A ring is wanted to order the wires on a stator's rear winding head: 325 V, 120 °C, 3,000 a year.

Angles run counterclockwise seen from behind, 90° up. The ring sits at z = 0 on guards 42.2 to 44 mm from the axis and on posts 14 mm wide, 55 to 56.8 mm out, every 30° from 0°. Each phase has four coils in series, wound in this order: U 120, 30, 300, 210°; V 90, 0, 270, 180°; W 60, 330, 240, 150°. Wire is 1.12 mm, and coils start and end 5° either side of their pole.

Six insulated 2 mm leads pass rearward. Three of them end in a crimp 8 mm across and 18 long. A 2.2 mm thermistor enters the winding at 135°, 53 mm out.

Room is 116 mm across. Behind, it is 8 mm deep inside radius 44 and 13 mm outside it, but 20 mm from 220° to 260°.

Nine crossovers at different voltages must not touch, so each phase gets a track of its own. The tracks lie at radii of 46, 49.5 and 53 mm, 2.5 mm wide and 3.5 mm deep, with about 1 mm of plastic between them. They open toward the coils, so the ring drops over the laid wires.

Injection moulding in PBT-GF30 V0 gives the tracks, lugs and holes in one piece that insulates at 120 °C and resists flame. Track walls lean by 1° to leave the mould.

The ring is 113 mm across, with a bore of 85.5 and a thickness of 5 mm. Three lugs, 1.5 mm deep, drop between the posts and fix its angle. Seven holes of 2.3 mm pass the six leads and the thermistor.

The crimp lies in the deep part of the room, at 240°, on two hollowed cheeks that keep it just off the ring's back.

CAD program (build123d, mm):

```python
"""Wire guide. z = 0 lies on the insulator's guards and posts. Each phase's crossovers have a track of their own; the back carries the star point."""

import math
from build123d import *

YOKE_U = 55
GUIDE_BORE, GUIDE_D, GUIDE_DEPTH, GUIDE_H, GUIDE_HOLE, GUIDE_LUG_L, GUIDE_LUG_ANGLES = 85.5, 113, 3.5, 5, 2.3, 1.5, (45, 165, 285)
TRACK_W = 2.5
PHASES = [(120, 46, "red"), (90, 49.5, "yellow"), (60, 53, "blue")]  # U, V, W: first pole, radius of its track in the wire guide, colour
COIL_TAIL = 5  # every coil starts so many degrees before its pole, and ends so many after it
STAR_ANGLE, STAR_D, STAR_L, STAR_Z, CRADLE_L, CRADLE_W = 240, 8, 18, 9.6, 2, 11
SENSOR_ANGLE = 135
GLUE_PLAY = 0.05


def polar(r, angle):
    return r * math.cos(math.radians(angle)), r * math.sin(math.radians(angle))


def turn(point, angle):
    c, s = polar(1, angle)
    return (point[0] * c - point[1] * s, point[0] * s + point[1] * c, *point[2:])


def slope(angle):
    return math.tan(math.radians(angle))


STAR_R, SENSOR_R = PHASES[1][1], PHASES[2][1]


def rounding(before, corner, after):
    """Start, middle and end of the arc that rounds a corner (x, y, radius); a sharp corner is its own point."""
    point = Vector(corner[:2])
    if len(corner) < 3:
        return [point]
    back, on = ((Vector(c[:2]) - point).normalized() for c in (before, after))
    half = math.radians(back.get_angle(on)) / 2
    reach, rise = corner[2] / math.tan(half), corner[2] / math.sin(half) - corner[2]
    return [point + back * reach, point + (back + on).normalized() * rise, point + on * reach]


def outline(corners):
    """A flat face through the corners (x, y); a third number rounds that corner."""
    bends = [rounding(corners[k - 1], c, corners[(k + 1) % len(corners)]) for k, c in enumerate(corners)]
    edges = []
    for last, bend in zip([bends[-1], *bends], bends):
        if abs(bend[0] - last[-1]) > 1e-6:
            edges.append(Edge.make_line(last[-1], bend[0]))
        if len(bend) == 3:
            edges.append(Edge.make_three_point_arc(*bend))
    face = Face(Wire(edges))
    return face if face.normal_at().Z > 0 else Face(Wire([e.reversed() for e in edges[::-1]]))


def section(corners):
    """A half section (r, z), to be revolved about z."""
    return Plane.XZ * outline(corners)


def level(sketch, z, way=1):
    """A sketch, or a list of faces, at height z and looking up or down, to be extruded with draft."""
    return [Pos(0, 0, z) * (f if f.normal_at().Z * way > 0 else -f) for f in (sketch if isinstance(sketch, list) else sketch.faces())]


def at_level(points, z):
    return Locations(*[(x, y, z) for x, y in points])


def bar(r0, r1, width, angle):
    return outline([turn(c, angle) for c in ((r0, -width / 2), (r1, -width / 2), (r1, width / 2), (r0, width / 2))])


def sector(r0, r1, start, end):
    inner, outer = ([polar(r, a) for a in (start, (start + end) / 2, end)] for r in (r0, r1))
    return Face(Wire([Edge.make_line(inner[0], outer[0]), Edge.make_three_point_arc(*outer), Edge.make_line(outer[2], inner[2]), Edge.make_three_point_arc(*inner[::-1])]))


def phase_poles(first):
    """A phase's four poles, in the order in which it is wound."""
    return [first - 90 * k for k in range(4)]


def star_place():
    """The middle of the star point's crimp on the wire guide, with z along the crimp."""
    return Plane((*polar(STAR_R, STAR_ANGLE), STAR_Z), x_dir=(*polar(1, STAR_ANGLE), 0), z_dir=(*polar(1, STAR_ANGLE + 90), 0))


w, lean = TRACK_W / 2, GUIDE_DEPTH * slope(1)
tracks = [c for _, r, _ in PHASES for c in ((r - w - lean, 0), (r - w, GUIDE_DEPTH), (r + w, GUIDE_DEPTH), (r + w + lean, 0))]
tails = [polar(r, a) for pole, r, _ in PHASES for a in (pole + COIL_TAIL, phase_poles(pole)[-1] - COIL_TAIL)]
with BuildPart() as guide:
    revolve(section([(GUIDE_BORE / 2 + 0.1, 0), *tracks, (GUIDE_D / 2 - 0.1, 0), (GUIDE_D / 2, GUIDE_H), (GUIDE_BORE / 2, GUIDE_H)]), Axis.Z)
    extrude(level([sector(YOKE_U + 0.2, GUIDE_D / 2 - 0.1, a - 7.5, a + 7.5) for a in GUIDE_LUG_ANGLES], 0, -1), GUIDE_LUG_L)  # between the posts
    cheeks = [Pos(*polar(side * STAR_L / 4, STAR_ANGLE + 90)) * bar(STAR_R - CRADLE_W / 2, STAR_R + CRADLE_W / 2, CRADLE_L, STAR_ANGLE) for side in (-1, 1)]
    extrude(level(cheeks, GUIDE_H), STAR_Z - GUIDE_H - 1, taper=1)
    with Locations(star_place()):
        Cylinder(STAR_D / 2 + GLUE_PLAY, STAR_L, mode=Mode.SUBTRACT)
    with at_level([*tails, polar(SENSOR_R, SENSOR_ANGLE)], GUIDE_H):
        Hole(GUIDE_HOLE / 2, GUIDE_H - GUIDE_DEPTH + 0.1)

result = guide.part
```
